- Rear half of the shoulders of a tabletop head; it carries the head and the sockets. 150 a year.
- Datum: table z = 0, middle x = 0, joint with the front half y = 0, rear toward −y.
- Front half: flush skins, 178 mm wide at the bottom and 97 mm at the neck. Its tongue lies 2.15 mm under the skin and reaches y = −3; there it has 3.3 mm pin holes at x = ±81, z = 18 and x = ±37, z = 100.3.
- Head: stands at z = 104, with an oval recess 54 × 46 mm, 4.3 mm deep. Its M3 threads are at (±32, −18). Leads need 28 mm. Round them, on the neck deck, lies foam 38 mm wide and 6 mm thick, which the head squeezes to 4.3 mm.
- Steel floor: top at z = 13, M3 screws at (±66, −59.5) and (±81, −15).
- Four jacks at x = −41.3, −24.5, −7.7 and 9.1, z = 28.2: noses 9 mm wide, 8.9 mm long, ends at y = −70. Plugs get pulled.
- Power plug at x = 27, z = 26.6: 10.2 mm body, seated at y = −67.2.
- Rocker at x = 45.5, z = 30.8: 9 × 16.4 mm over its whole swing.
- Load: 60 N down on the neck, shared with the front half.

Printed in PLA, the shell stands on its lower rim with a 4 mm wall. The 7 mm neck deck needs support, and its screw seats are spot-faced afterwards, because washers need a flat face.

Half an oval collar, 4 mm high with 0.3 mm play, centres the head. The head rests on a raised land, so a fine open line shows at the neck.

At the jacks the wall thickens to 8.9 mm, the length of their noses. Their shoulders bear on this pad, which takes a plug's pull off the solder. An 11.2 mm recess, 2.8 mm deep, lets the power plug seat.

At the joint a lip 1.8 mm thick overlaps the front half by about 3 mm, and four glued pins align the two. The floor screws go into brass inserts in bosses. Their holes end in a pointed roof and print without support.

The model, in FreeCAD:

```python
"""Rear shell."""

import FreeCAD as App
import Part
from FreeCAD import Vector
from math import cos, exp, pi, radians, sin, tanh

BUST = [
    (90.5, 60.5, -92.5, 19, (48, 76, 90, 97, 100.5, 101.5, 99, 88.5, 59)),
    (76, 68.5, -79, 35, (46.5, 71, 82, 84.5, 84.5, 83.5, 79.5, 73, 53.5)),
    (64, 76.5, -67.5, 52, (38.5, 61, 70, 71.5, 71, 70.5, 69.5, 63.5, 44)),
    (55.5, 86, -58, 69, (25.5, 42.5, 52, 56.5, 58.5, 58.5, 56.5, 50, 32.5)),
    (53.5, 94.5, -49, 86, (14.5, 27.5, 38.5, 46, 50.5, 51.5, 48.5, 41, 25.5)),
    (58, 102.5, -42, 102, (7, 18, 30, 40.5, 47, 48.5, 45, 36.5, 21.5)),
    (68, 106.5, -38, 116, (6.5, 15.5, 27, 38.5, 46, 48.5, 44.5, 35, 20)),
    (84, 107, -38, 128.5, (9.5, 18, 28, 38, 46, 49, 45, 34.5, 19)),
    (97.5, 112.5, -40.5, 140, (13, 23, 33, 42, 49, 50, 45, 34.5, 19)),
    (103, 125, -47.5, 151, (15.5, 28.5, 39.5, 49.5, 54, 52, 45, 33.5, 18.5)),
    (104.5, 142, -59, 163, (17, 33, 47.5, 57.5, 60, 55.5, 46, 33.5, 18)),
    (106, 162, -70.5, 177, (18.5, 37, 53, 63, 65.5, 60, 49.5, 35.5, 18.5)),
    (104, 184, -79.5, 194, (22.5, 42, 57.5, 67, 69.5, 65, 54.5, 39.5, 21)),
    (100.5, 207, -84, 213, (26.5, 46.5, 61, 69.5, 72.5, 69.5, 59.5, 44, 24)),
    (99.5, 230, -84.5, 232, (27.5, 47.5, 61.5, 70.5, 74.5, 72, 62.5, 46.5, 25.5)),
    (97, 252, -81, 252, (26, 46, 59.5, 68.5, 73.5, 72, 62.5, 46, 25)),
    (91.5, 272, -73.5, 272, (23.5, 41.5, 54.5, 64, 69, 67.5, 58, 41.5, 21.5)),
    (80.5, 290, -62.5, 290, (18, 33.5, 45.5, 54.5, 59, 57.5, 49, 34, 16.5)),
    (64.5, 303, -48.5, 303, (13, 24.5, 34, 41.5, 45, 44.5, 37, 25, 11.5)),
    (45, 311.5, -31.5, 311.5, (7.5, 14.5, 21, 25.5, 28, 28.5, 23, 15, 7)),
    (24, 316.5, -13, 316.5, (3, 6, 8.5, 10, 10.5, 11, 8.5, 6, 3)),
    (8, 318, 4, 318, (0.3, 0.6, 0.9, 1, 1.1, 1, 0.9, 0.6, 0.3)),
]
SHOULDER_ROW = 7
JAW_LINE = [(3, 186), (7, 166), (15, 150), (27, 137), (42, 126), (58, 117), (74, 110)]  # y, z of the hollow behind the jaw
JAW_DEPTH, JAW_WIDTH = 4, 8
SEAM = 0.35
LIP = 3
NECK_Z = 104
NECK_SEAT, COLLAR_H, LEAD_WAY = (27, 23), 4, 28  # half axes of the collar's seat in the head; the way through the neck
NECK_SCREWS = [(side * x, y) for x, y in ((32, -18), (31, 17)) for side in (1, -1)]
FOAM_D = 38
BASE_HALF, BASE_FRONT, BASE_BACK, BASE_FLAT, BASE_FULL = 89, 65, -70, 50, (3.3, 2.7)  # plan: flat front and back; sides fuller in front than behind
BASE_Z = 13
BASE_WALL = 4
BASE_SKIN = 1.8
DECK_T = 7
DECK_Z, INSIDE_BACK = NECK_Z - DECK_T, BASE_BACK + BASE_WALL
PLATE_T = 2.5
PLATE_Z = BASE_Z - PLATE_T
PLATE_SCREWS = [(side * x, y) for x, y in ((66, -59.5), (81, -15), (81, 9), (45, 57.5)) for side in (1, -1)]
BOSS_D, BOSS_H = 10, 10
BASE_DOWELS = [(side * x, -LIP, z) for x, z in ((81, BASE_Z + BOSS_H / 2), (37, DECK_Z + 3.3)) for side in (1, -1)]
PCB_T = 1.6
STANDOFF_L = 8
MAIN_Z = PLATE_Z + STANDOFF_L
MAIN_TOP = MAIN_Z + PCB_T
JACK_PITCH = 16.8
JACK_FIRST = -41.3
JACK_AXIS = 8.1
JACK_NOSE = 9
JACKS = [JACK_FIRST + k * JACK_PITCH for k in range(4)]
JACK_NOSE_L, JACK_BODY = 8.9, (15.8, 24.2, 14.5)
JACK_PAD_X, JACK_PAD_W, JACK_PAD_Y = (JACKS[0] + JACKS[-1]) / 2, JACKS[-1] - JACKS[0] + 15, BASE_BACK + JACK_NOSE_L  # here the wall is as thick as the noses are long
INLET_X = 27
INLET_AXIS = 6.5
INLET_RECESS = 11.2
INLET_SUNK = 2.8
BARREL_D = 5.5
ROCKER_X = 45.5
ROCKER_Z = 30.8
ROCKER_OPENING = (9.8, 17.2)
INSERT_D = 4
INSERT_HOLE = 7
M3_CLEAR = 3.4
WASHER_SEAT = (10, 1)
DOWEL_L = 12
DOWEL_GLUED = 3.1
PLAY = 0.3
LEAD_IN = 0.4
SIDES = (1, -1)  # right, left
UP = Vector(0, 0, 1)
FORWARD = Vector(0, 1, 0)
DOWN, BACKWARD = Vector(0, 0, -1), Vector(0, -1, 0)


def fair(points, closed=False):
    """The fair cubic curve through points, as a function of a point's (fractional) number."""
    n, poles = len(points), [tuple(p) for p in points]
    for _ in range(25):
        poles = [tuple((6 * p - a - b) / 4 for p, a, b in zip(points[k], poles[k - 1], poles[(k + 1) % n])) if closed or 0 < k < n - 1 else poles[k] for k in range(n)]
    beyond = lambda end, inner: tuple(2 * a - b for a, b in zip(end, inner))
    poles = [poles[-1], *poles, *poles[:2]] if closed else [beyond(*poles[:2]), *poles, beyond(poles[-1], poles[-2])]

    def at(t):
        t = t % n if closed else t
        k = min(max(int(t), 0), len(poles) - 4)
        t -= k
        w = ((1 - t) ** 3, 3 * t**3 - 6 * t * t + 4, -3 * t**3 + 3 * t * t + 3 * t + 1, t**3)
        return tuple((w[0] * a + w[1] * b + w[2] * c + w[3] * d) / 6 for a, b, c, d in zip(*poles[k:k + 4]))
    return at


def spaced(first, counts):
    """Numbers from first on, with counts[k] even steps in the k-th whole one."""
    return [first + k + j / n for k, n in enumerate(counts) for j in range(n)] + [first + len(counts)]


def sampled(points, each):
    """Points along the fair curve through the given ones."""
    return list(map(fair(points), spaced(0, [each] * (len(points) - 1))))


def bell(a, b=0):
    return exp(-a * a - b * b)


def ring(points, stations):
    """A closed spline through points."""
    curve = Part.BSplineCurve()
    curve.interpolate(Points=points, PeriodicFlag=True, Parameters=[float(s) for s in stations])
    return Part.Wire([curve.toShape()])


bust_row = fair([(*row[:4], *row[4]) for row in BUST])
jaw_line = [(y, z, 0.45 * sin(radians(10 * k))) for k, (y, z) in enumerate(sampled(JAW_LINE, 3))]  # fades out at both ends


def bust_section(row):
    """The bust's outline at a row, as a function of the station: 0 the back, 10 the front, 20 the back again."""
    y_front, z_front, y_back, z_back, *widths = bust_row(row)
    across = fair([(w,) for w in (0, *widths[::-1], 0, *(-w for w in widths))], closed=True)

    def at(station):
        along = (1 - cos(station * pi / (len(widths) + 1))) / 2
        x, y, z = across(station)[0], y_back + (y_front - y_back) * along, z_back + (z_front - z_back) * along
        hollow = sum(bell((y - a) / JAW_WIDTH, (z - b) / JAW_WIDTH) * share for a, b, share in jaw_line if abs(z - b) < 3 * JAW_WIDTH)
        return Vector(x - JAW_DEPTH * hollow * tanh(x / 15), y, z)
    return at


def bust_loft(rows, half_steps, depth=0):
    """The bust between the first and the last of rows, or what lies depth under its skin."""
    stations, rings = spaced(0, half_steps + half_steps[::-1]), []
    for row in rows:
        outline, before, after = bust_section(row), bust_section(row - 0.1), bust_section(row + 0.1)
        points = []
        for station in stations[:-1]:
            p = outline(station)
            if depth:
                normal = (outline(station + 0.2) - outline(station - 0.2)).cross(after(station) - before(station))
                normal.normalize()
                p = p - normal * depth
            points.append(p)
        if depth and row in (rows[0], rows[-1]):  # the ends are flat
            back, front = points[0], points[len(points) // 2]
            points = [Vector(p.x, p.y, back.z + (front.z - back.z) * (p.y - back.y) / (front.y - back.y)) for p in points]
        rings.append(ring(points, stations))
    return Part.makeLoft(rings, True, False, False, 8)


ROUND_STEPS = [2, 2, 2, 3, 3, 3, 3, 2, 2, 2]


def base_plan(inset=0):
    """The base seen from above."""
    middle, half, quarter = (BASE_FRONT + BASE_BACK) / 2, (BASE_FRONT - BASE_BACK) / 2 - inset, 16
    reach = BASE_HALF - BASE_FLAT - inset
    side = []
    for k in range(2 * quarter + 1):
        a, b = sin(k * pi / 2 / quarter), cos(k * pi / 2 / quarter)
        full = BASE_FULL[b < 0]
        r = (abs(a) ** full + abs(b) ** full) ** (-1 / full)
        side.append((BASE_FLAT + reach * r * a, middle + half * r * b))
    flanks = []
    for s in SIDES:
        curve = Part.BSplineCurve()
        curve.interpolate(Points=[Vector(s * x, y, 0) for x, y in side], InitialTangent=Vector(s, 0, 0), FinalTangent=Vector(-s, 0, 0))
        flanks.append(curve.toShape())
    front, back = [
        Part.LineSegment(Vector(-BASE_FLAT, middle + s * half, 0), Vector(BASE_FLAT, middle + s * half, 0)).toShape()
        for s in SIDES
    ]
    return Part.Face(Part.Wire([flanks[0], back, flanks[1], front]))


def base_body(depth=0, top=NECK_Z + 2 * COLLAR_H, bottom=BASE_Z - 2):
    """The shoulders, trimmed by the upright wall; or what lies depth under them."""
    shoulders = bust_loft(spaced(0, [3] * SHOULDER_ROW), ROUND_STEPS, depth)
    ends = [f for f in shoulders.Faces if isinstance(f.Surface, Part.Plane)]
    underside = min(ends, key=lambda f: f.CenterOfMass.z)
    body = shoulders.fuse(underside.extrude(DOWN * 80))
    wall = base_plan(depth).extrude(UP * (top - bottom)).translated(UP * bottom)
    return body.common(wall).removeSplitter()


def facing(origin, way):
    """A place whose z axis points that way."""
    return App.Placement(Vector(*origin), App.Rotation(UP, way))


def rods(places, d, z0, z1):
    """A cylinder from z0 to z1 at each place."""
    rod = Part.makeCylinder(d / 2, abs(z1 - z0), Vector(0, 0, min(z0, z1)))
    return [rod.transformed(place.toMatrix()) for place in places]


def rounded_block(width, length, height, radius, x, y, z):
    """An upright block with rounded corners, centred on x, y and standing on z."""
    box = Part.makeBox(width, length, height, Vector(x - width / 2, y - length / 2, z))
    return box.makeFillet(radius, [e for e in box.Edges if e.BoundBox.ZLength > height / 2])


def ellipse(half_x, half_y, z):
    return Part.Wire([Part.Ellipse(Vector(0, 0, z), half_x, half_y).toShape()])


def turned(profile):
    """The solid that an outline of (radius, z) sweeps about z."""
    outline = Part.makePolygon([Vector(r, 0, z) for r, z in profile + profile[:1]])
    return Part.Face(outline).revolve(Vector(0, 0, 0), UP, 360)


def bores(places, d, depth, lead=LEAD_IN, above=0.5):
    """A hole with a lead-in or countersink, down from each place."""
    tool = turned([(0, above), (d / 2 + lead, above), (d / 2 + lead, 0), (d / 2, -lead), (d / 2, -depth), (0, -depth)])
    return [tool.transformed(place.toMatrix()) for place in places]


def band(y0, y1, z0=0, z1=330, half=100):
    """A block right across the product."""
    return Part.makeBox(2 * half, y1 - y0, z1 - z0, Vector(-half, y0, z0))


plate_inserts = [facing((x, y, BASE_Z), DOWN) for x, y in PLATE_SCREWS]
dowels = [facing(p, FORWARD) for p in BASE_DOWELS]
neck_seats = [facing((x, y, DECK_Z + WASHER_SEAT[1]), DOWN) for x, y in NECK_SCREWS]


def base_shell():
    """Both halves in one: wall, shoulders, neck deck with its collar, and the bosses of the bottom plate."""
    room = base_body(BASE_WALL, DECK_Z)
    room = room.cut([Part.makeCylinder(BOSS_D / 2, BASE_Z + BOSS_H, Vector(x, y, 0)) for x, y in PLATE_SCREWS if abs(y) > 20])
    room = room.cut([rounded_block(19, 34, BASE_Z + BOSS_H, 4.5, side * (BASE_HALF - 4), -LIP, 0) for side in SIDES])

    shell = base_body(0, NECK_Z - SEAM, BASE_Z).cut(room)
    # the head stands on a land, which leaves the line of the neck seam open; the collar centres it
    shell = shell.fuse(rounded_block(74, 52, 1, 14, 0, 0, NECK_Z - 1))
    collar = [r - PLAY for r in NECK_SEAT]
    shell = shell.fuse(Part.Face(ellipse(*collar, NECK_Z)).extrude(UP * (COLLAR_H - 1)))
    rim = [ellipse(*(r - less for r in collar), NECK_Z + lift) for lift, less in ((COLLAR_H - 1, 0), (COLLAR_H, 1))]
    shell = shell.fuse(Part.makeLoft(rim, True)).removeSplitter()
    shell = shell.cut(bores([facing((0, 0, NECK_Z + COLLAR_H), UP)], FOAM_D, COLLAR_H, 0.8))
    shell = shell.cut(Part.makeCylinder(LEAD_WAY / 2, DECK_T + 2, Vector(0, 0, DECK_Z - 1)))
    shell = shell.cut(rods(neck_seats, WASHER_SEAT[0], 0, WASHER_SEAT[1] + 0.5))
    shell = shell.cut(bores(neck_seats, M3_CLEAR, DECK_T, 0.2, 0.1))
    shell = shell.cut(bores(plate_inserts, INSERT_D, INSERT_HOLE))
    # a pointed roof keeps support out of each hole
    return shell.cut([Part.makeCone(INSERT_D / 2, 0, INSERT_D / 2, Vector(x, y, BASE_Z + INSERT_HOLE)) for x, y in PLATE_SCREWS])


# headphone jacks, whose shoulders bear on a pad and whose noses lie in it; power inlet; rocker
pad = Part.makeBox(
    JACK_PAD_W, JACK_NOSE_L - BASE_WALL / 2, MAIN_TOP + JACK_BODY[2] + 1 - BASE_Z,
    Vector(JACK_PAD_X - JACK_PAD_W / 2, INSIDE_BACK - BASE_WALL / 2, BASE_Z),
)
shell = base_shell().fuse(pad).removeSplitter()
shell = shell.cut(bores([facing((x, JACK_PAD_Y, MAIN_TOP + JACK_AXIS), FORWARD) for x in JACKS], JACK_NOSE + 2 * PLAY, JACK_NOSE_L - 1, 0.8))
shell = shell.cut(bores([facing((x, BASE_BACK, MAIN_TOP + JACK_AXIS), BACKWARD) for x in JACKS], JACK_NOSE + 2 * PLAY, BASE_WALL / 2, 0.5))
inlet = [facing((INLET_X, BASE_BACK, MAIN_TOP + INLET_AXIS), BACKWARD)]
shell = shell.cut(bores(inlet, INLET_RECESS, INLET_SUNK, 0.3))
shell = shell.cut(rods(inlet, BARREL_D + 1.5, 0, -BASE_WALL - 1))
rocker = Part.makeBox(
    ROCKER_OPENING[0], BASE_WALL + 2, ROCKER_OPENING[1],
    Vector(ROCKER_X - ROCKER_OPENING[0] / 2, BASE_BACK - 1, ROCKER_Z - ROCKER_OPENING[1] / 2),
)
shell = shell.cut(rocker)

shell = shell.cut(band(-SEAM / 2, 130))
shell = shell.cut(band(-LIP, 2).common(base_body(BASE_SKIN)))
shell = shell.cut(bores(dowels, DOWEL_GLUED, DOWEL_L / 2))

result = shell
Part.show(result)
```
